A grill's tube legs end in bare, sawn metal that would scratch a balcony's tiles. Design what goes on the end.
- Tube: 25 mm outside, 23 mm bore, stainless.
- It leans 15 degrees from vertical, and the centre of its cut end is 6.6 mm above the floor.
- Worst load 129 N on one leg.
- It must stay on when the grill is lifted or dragged, without glue, and go on by hand or with a light press.
- It must not slip or leave marks, wet or dry, in sun and frost.
- 120,000 a year.

Grip on wet tiles and a hold without glue both call for something soft, so this is an injection-moulded thermoplastic elastomer.

A plug fits inside the tube. It is 23.7 mm across, 0.7 mm over the bore, and hollow with a wall of about 3 mm, so it squeezes in and keeps pressing outward. The first 7 mm grip; the last 5 mm taper by 10 degrees to lead it in.

The cap outside is 26 mm across and covers the tube's sharp edge. It is 4 mm thick. Because the leg leans, the foot stands on the cap's inner edge, which is rounded to 2.5 mm so that it rolls onto the floor and doesn't bear on a sharp corner. That brings the lowest point about 6.6 mm below the tube's end, as the leg needs. The hollow stops 3 mm above the sole.

The model, in FreeCAD:

```python
"""Foot."""

from math import radians, tan
import FreeCAD as App
import Part
from FreeCAD import Vector

LOWER_D = 25
LOWER_WALL = 1
SOLE = 4
FOOT_SQUEEZE = 0.7


def slope(angle):
    return tan(radians(angle))


def make_foot():
    """A cap on a soft hollow plug, which is squeezed in the tube."""
    bore = LOWER_D - 2 * LOWER_WALL
    cap_r = (LOWER_D + 1) / 2
    plug_r = (bore + FOOT_SQUEEZE) / 2
    core_r = (bore - 5) / 2
    points = [
        (0, -SOLE),
        (cap_r - SOLE * slope(5), -SOLE),
        (cap_r, 0),
        (plug_r, 0),
        (plug_r, 7),
        (plug_r - 5 * slope(10), 12),
        (core_r, 12),
        (core_r - 13 * slope(1), -1),
        (0, -1),
    ]
    outline = Part.makePolygon([Vector(r, 0, z) for r, z in points + points[:1]])
    foot = Part.Face(outline).revolve(Vector(0, 0, 0), Vector(0, 0, 1), 360)
    rim = [
        e for e in foot.Edges
        if len(e.Vertexes) == 1 and abs(e.CenterOfMass.z + SOLE) < 1e-4
    ]
    return foot.makeFillet(2.5, rim)


result = make_foot()
Part.show(result)
```
